- Holds a hand-held teach pendant on the side of a bench machine when it isn't in use.
- The pendant weighs 360 g. It hangs by a plastic loop 8 mm thick, with a slot 13 mm wide and 14 mm high.
- The machine's post is an aluminium profile with a flat face, a 5 mm wall and an M4 thread through it.
- The operator hangs it up and takes it off with one hand, many times a day, often without looking.
- It must not slide off when the bench is bumped. Allow for a 50 N tug on the pendant's cord.
- 400 a year.

The slot decides the shape. A rim 12 mm across passes through the 13 mm slot, while the pendant hangs on a neck of 8 mm. The rim stands 2 mm above the neck, so the loop has to be lifted before it comes off, and a light bump won't shake it free.

Between post and rim there are 10 mm for a loop 8 mm thick. That play lets the loop drop freely behind the rim, but it doesn't help the operator find the peg. In the slot the rim has only 0.5 mm of room on either side, so with a square front edge the peg couldn't be found without aiming. The rim's front edge therefore has a chamfer of 1.5 mm at 45 degrees. That leaves a face of 9 mm for the screw's head, and the slot may be 2 mm off to either side and still slide on.

It is a sleeve with a 4.5 mm bore on an M4 x 16 screw. The peg is 12 mm long, so the screw takes 4 mm of the post's 5 mm wall and doesn't stick out inside. With 50 N at the loop's middle, at most 6 mm out, the bending stress is 300 / 45 = 7 MPa. Strength decides nothing here. Turned 303 stays bright where the loop rubs, which paint would not.

The model, in FreeCAD:

```python
"""Pendant peg."""

import FreeCAD as App
import Part
from FreeCAD import Vector

CLEARANCE = {2: 2.4, 3: 3.4, 4: 4.5, 5: 5.5, 6: 6.6}  # ISO 273, medium
PEG_D = 8
PEG_L = 12
PEG_LEAD = 1.5  # chamfer on the rim's front edge, which leads the loop on

peg = Part.makeCylinder(PEG_D / 2, PEG_L - 2)
rim = Part.makeCylinder(6, 2 - PEG_LEAD, Vector(0, 0, PEG_L - 2))
lead = Part.makeCone(6, 6 - PEG_LEAD, PEG_LEAD, Vector(0, 0, PEG_L - PEG_LEAD))
bore = Part.makeCylinder(CLEARANCE[4] / 2, PEG_L + 2, Vector(0, 0, -1))

piece = peg.multiFuse([rim, lead]).removeSplitter().cut(bore)

result = piece
Part.show(result)
```
